On a hand-operated vacuum valve, this cover clamps a round plate onto a 61 mm square body and houses the drive. Heights run from the plate's top face. The plate is 56.94 mm across and the body's top lies at −2.3 mm; four M3 screws with 5.5 mm heads stand on a 49 mm square. A 5.01 × 30 mm cross pin in the stem rises from 3 to 13 mm and may turn 0.15° at most. A nut with 17.94 mm journals starts at 16.5 mm; its 4 mm collar runs between two 32 × 1.5 mm washers with 0.2 mm of end play, held by an M36 × 1.5 ring, 9 mm long, whose lower face is at 28 mm. A knob with a 43 mm bore, 12 to 38 mm up, turns round it all. The drive can pull up or down with 3.5 kN. Air under the cover must reach the room, also for helium testing. Yearly need: 1,200.

Aluminium 6061-T6 is milled from plate, and the boss is turned. A 57 mm recess, 2 mm deep, centres the cover on the round plate and leaves 0.3 mm to the body, so the screws clamp the plate and nothing else. The square is 12 mm thick, with counterbores that sink the heads flush.

The pin slides in a slot 5.06 mm wide. Black hard anodising takes up part of that and leaves about 0.03 mm, or 0.12° at the pin's ends. The slot's ends are round, so one end mill cuts it, and it stops 0.5 mm above the raised pin.

The 42 mm boss clears the knob by 0.5 mm all round. Its 32.8 mm pocket is 7.2 mm deep below the ring's shoulder: two washers, the collar and 0.2 mm of play. A 2.65 mm relief lets the M36 thread run out before that shoulder. A 2.5 mm hole from the back face into the slot vents the inside and takes the helium probe.

CAD program (CadQuery, mm):

```python
"""Bonnet: the cover. Here z = 0 is its underside, 2 mm below the plate's top face, and +Y is the back."""

import cadquery as cq

SIDE, EDGE_R = 61, 1
PLATE_D, PLATE_SUNK = 57, 2  # the top plate lies this deep in both body and bonnet
SCREW_SPAN = 49
HEAD_H = 3
PLAY = 0.06
BREAK = 0.5
JOURNAL_D = 18
PIN_D = 5
PIN_L = 30
WASHER_D, WASHER_T, END_PLAY = 32, 1.5, 0.2  # ISO 6525 thrust washers, their PTFE faces on the nut's collar
BONNET_T, CBORE_D, CLEAR_D = 12, 6, 3.4
BOSS_D, BOSS_TOP, POCKET_D = 42, 39, WASHER_D + 0.8
SLOT_W, SLOT_TOP = PIN_D + PLAY, 18  # coated, it leaves the pin 0.03 of play: the stem can turn only a tenth of a degree
VENT_D, VENT_Z = 2.5, 6  # breather and leak test bore
COLLAR_T = 4
RETAINER_D = 36
RETAINER_AT = 30
POCKET_FLOOR = RETAINER_AT - 2 * WASHER_T - COLLAR_T - END_PLAY
RETAINER_L = BOSS_TOP - RETAINER_AT
RELIEF_D, RELIEF_W = RETAINER_D + 0.4, 2.65


def cylinder(d, z, height):
    """A cylinder about z that stands on the given height z."""
    return cq.Workplane("XY", origin=(0, 0, z)).circle(d / 2).extrude(height)


bonnet = (
    cq.Workplane("XY")
    .box(SIDE, SIDE, BONNET_T, centered=(True, True, False))
    .edges("|Z or >Z")
    .fillet(EDGE_R)
    .faces(">Z")
    .workplane()
    .rarray(SCREW_SPAN, SCREW_SPAN, 2, 2)
    .cboreHole(CLEAR_D, CBORE_D, HEAD_H)
    .union(cylinder(BOSS_D, 0, BOSS_TOP))
    .faces(">Z")
    .edges()
    .chamfer(BREAK)
)

bonnet = (
    bonnet
    .cut(cylinder(JOURNAL_D, 0, BOSS_TOP))
    .cut(cylinder(POCKET_D, POCKET_FLOOR, BOSS_TOP - POCKET_FLOOR))
    .cut(cylinder(RETAINER_D, RETAINER_AT, RETAINER_L))
    .cut(cylinder(RELIEF_D, RETAINER_AT, RELIEF_W))
    .cut(cylinder(PLATE_D, 0, PLATE_SUNK))
    .edges("%CIRCLE")
    .filter(lambda e: abs(2 * e.radius() - JOURNAL_D) < 1e-4)
    .chamfer(BREAK)
)

slot = cq.Workplane("XY").slot2D(PIN_L + SLOT_W, SLOT_W, 90).extrude(SLOT_TOP)
vent = (
    cq.Workplane("XZ", origin=(0, SIDE / 2, VENT_Z))
    .circle(VENT_D / 2)
    .extrude((SIDE - PIN_L) / 2)
)

result = bonnet.cut(slot).cut(vent)
```
